This is the outer body of an air-driven percussion head. It must screw on and off by bare hand. Depths run from its top face.
- Breech above: 23.96 mm spigot, reaching down to 5.5, then an M22 x 1.5 thread from 8.5 to 17.5. An O-ring 24 x 2 round the spigot seals at the top. The top face is screwed up against the flat bracket under the breech, which closes the O-ring's seat.
- Guide tube, 10 mm outside, stands on a ledge at 109.5; an 8 mm bore goes on below it.
- Air store round that tube, as large as the thread allows.
- Striker: flange 20 mm across and 4 thick, between two 14 x 3 O-rings, each squeezed to 2.5. The pocket opens at 120.
- Nose ring: 39 mm across, three M2.5 on a 28 mm circle, at 120. A soft cap, 43 mm outside, hooks 2 mm behind it with a bead 2.5 wide at its crest and 4.5 at its root; above the bead its 38.2 mm bore is stretched over the body, up to 110.
- A shroud with a 53 mm hole surrounds the upper part.
- 5 bar inside, 100 N on the nose. 100 a year.

Nearly everything here is round and shares one axis, so I turn it from 6061 bar, from each end up to the widest point.

For the hand it swells from 44 mm at the top to about 52.5 at 82 mm depth, which still passes the shroud. The mouth has a 27.2 mm seat that squeezes the O-ring by about a fifth; its friction also keeps the thread from shaking loose.

The air store is 20.5 mm across, the thread's core size, and 104 deep. At 5 bar the thick wall carries only about 1 MPa.

At the nose a 21 mm pocket, 9 deep, takes the striker's flange and both O-rings. A 1.5 mm web between pocket and guide tube forms the ledge. The M2.5 threads lie midway between pocket and outside, with 2.25 mm of metal on either side. A groove 35 mm across behind the nose ring, with one sloping flank, receives the soft cap's bead.

The part in CadQuery (millimetres):

```python
"""Barrel. Its top face lies at z = -55 and its nose at z = -175, so that a depth d is at z = -55 - d. It is its own hand nut: it comes off under the closed head, with guide tube, projectile and transmitter (the flanged striker) in it. Its O-ring keeps it from shaking loose."""

import cadquery as cq

FIT = 0.04
SENSOR_H = 35
BRACKET_H = 20
TONGUE_T = 14
BARREL_D = 44
BARREL_BULGE = 52
BARREL_L = 110
NOSE_D, NOSE_L, NOSE_RIM, NOSE_GROOVE = 35, 10, 39, (2.5, 4.5)  # the soft tip's bead lies in a groove behind the nose ring: its width at the floor and at the rim
BARREL_THREAD, BARREL_PILOT, THREAD_RELIEF = (22, 1.5, 9), (24, 6), (19.7, 3)  # M22 x 1.5: the barrel screws onto the breech by hand
CHAMBER = BARREL_THREAD[0] - BARREL_THREAD[1]
CHAMBER_L = 104
GUIDE = 10
NOSE_PCD = 28
ANVIL_T = 4
ANVIL_SEAT = 21
O_ROOM = 2.5
CHAMBER_SEAL = (27.2, 2.6)
SEAL_LEAD = 0.4
GUIDE_STOP = 8
TIP_D = 43
BRACKET_Z = -SENSOR_H - BRACKET_H
TONGUE_Z = BRACKET_Z + TONGUE_T
NOSE_Z = BRACKET_Z - BARREL_L - NOSE_L
PILOT_Z = BRACKET_Z - BARREL_PILOT[1]  # where the barrel's thread begins
THREAD_Z = (PILOT_Z + 0.5 - THREAD_RELIEF[1], PILOT_Z + 0.5 - THREAD_RELIEF[1] - BARREL_THREAD[2])  # on the breech
TAPPED_Z = THREAD_Z[1] - 3
ANVIL_Z = NOSE_Z + O_ROOM  # underside of the transmitter's flange, between two squeezed O-rings
GUIDE_Z = (ANVIL_Z + ANVIL_T + 4, TONGUE_Z + 11.5)
METRIC = {2.5: (0.45, 4.5, 2, 2.9), 3: (0.5, 5.5, 2.5, 3.4), 4: (0.7, 7, 3, 4.5),
          5: (0.8, 8.5, 4, 5.5), 6: (1, 10, 5, 6.6), 8: (1.25, 13, 6, 9), 12: (1.75, 18, 10, 13.5)}


def rod(d, z0, z1):
    return cq.Workplane("XY", origin=(0, 0, z0)).circle(d / 2).extrude(z1 - z0)


def bolt_holes(pcd, n, d, z0, z1):
    return cq.Workplane("XY", origin=(0, 0, z0)).polarArray(pcd / 2, 0, 360, n).circle(d / 2).extrude(z1 - z0)


def tapped(pcd, n, m, face, depth):
    """Blind threads upward from the face; the core hole runs three pitches on."""
    pitch = METRIC[m][0]
    return bolt_holes(pcd, n, m, face, face + depth).union(
        bolt_holes(pcd, n, m - pitch, face, face + depth + 3 * pitch)
    )


def turned(outline):
    """Revolves (radius, height) points about z."""
    return cq.Workplane("XZ").polyline(outline).close().revolve(360, (0, 0, 0), (0, 1, 0))


def barrel_arcs():
    """The waist and the bulge: three points on each arc."""
    r, z, bulge = BARREL_D / 2, BRACKET_Z, BARREL_BULGE / 2
    return [[(r, z - 35), (r + 0.6, z - 50), (r + 2.4, z - 65)], [(r + 2.4, z - 65), (bulge, z - 88), (TIP_D / 2 - 0.3, z - BARREL_L)]]


def nose_outline():
    """From the nose ring upward: the groove, its sloping flank, and the land."""
    floor, land = NOSE_D / 2, NOSE_RIM / 2
    return [(floor, NOSE_Z), (floor, NOSE_Z + NOSE_GROOVE[0]), (land, NOSE_Z + NOSE_GROOVE[1]), (land, NOSE_Z + NOSE_L)]


def barrel_mouth():
    """From the top face inward: the lead into the O-ring's seat, the seat, the pilot, and the step to the thread."""
    (seat, deep), pilot = CHAMBER_SEAL, (BARREL_PILOT[0] + FIT) / 2
    return [(seat / 2 + SEAL_LEAD, BRACKET_Z), (seat / 2, BRACKET_Z - SEAL_LEAD), (seat / 2, BRACKET_Z - deep), (pilot, BRACKET_Z - deep), (pilot, PILOT_Z), (BARREL_THREAD[0] / 2, PILOT_Z)]


waist, bulge = barrel_arcs()
seat = ANVIL_Z + ANVIL_T + O_ROOM
barrel = (
    cq.Workplane("XZ")
    .moveTo(0, NOSE_Z)
    .lineTo(0, BRACKET_Z)
    .lineTo(BARREL_D / 2, BRACKET_Z)
    .lineTo(*waist[0])
    .threePointArc(waist[1], waist[2])
    .threePointArc(bulge[1], bulge[2])
    .polyline(nose_outline()[::-1], includeCurrent=True)
    .lineTo(0, NOSE_Z)
    .close()
    .revolve(360, (0, 0, 0), (0, 1, 0))
    .cut(rod(CHAMBER, BRACKET_Z - CHAMBER_L, BRACKET_Z))
    .cut(turned([(0, BRACKET_Z), *barrel_mouth(), (BARREL_THREAD[0] / 2, TAPPED_Z), (0, TAPPED_Z)]))
    .cut(rod(GUIDE + 0.1, GUIDE_Z[0], BRACKET_Z))
    .cut(rod(GUIDE_STOP, NOSE_Z, BRACKET_Z))
    .cut(rod(ANVIL_SEAT, NOSE_Z, seat))
    .cut(tapped(NOSE_PCD, 3, 2.5, NOSE_Z, 6))
)

result = barrel
```
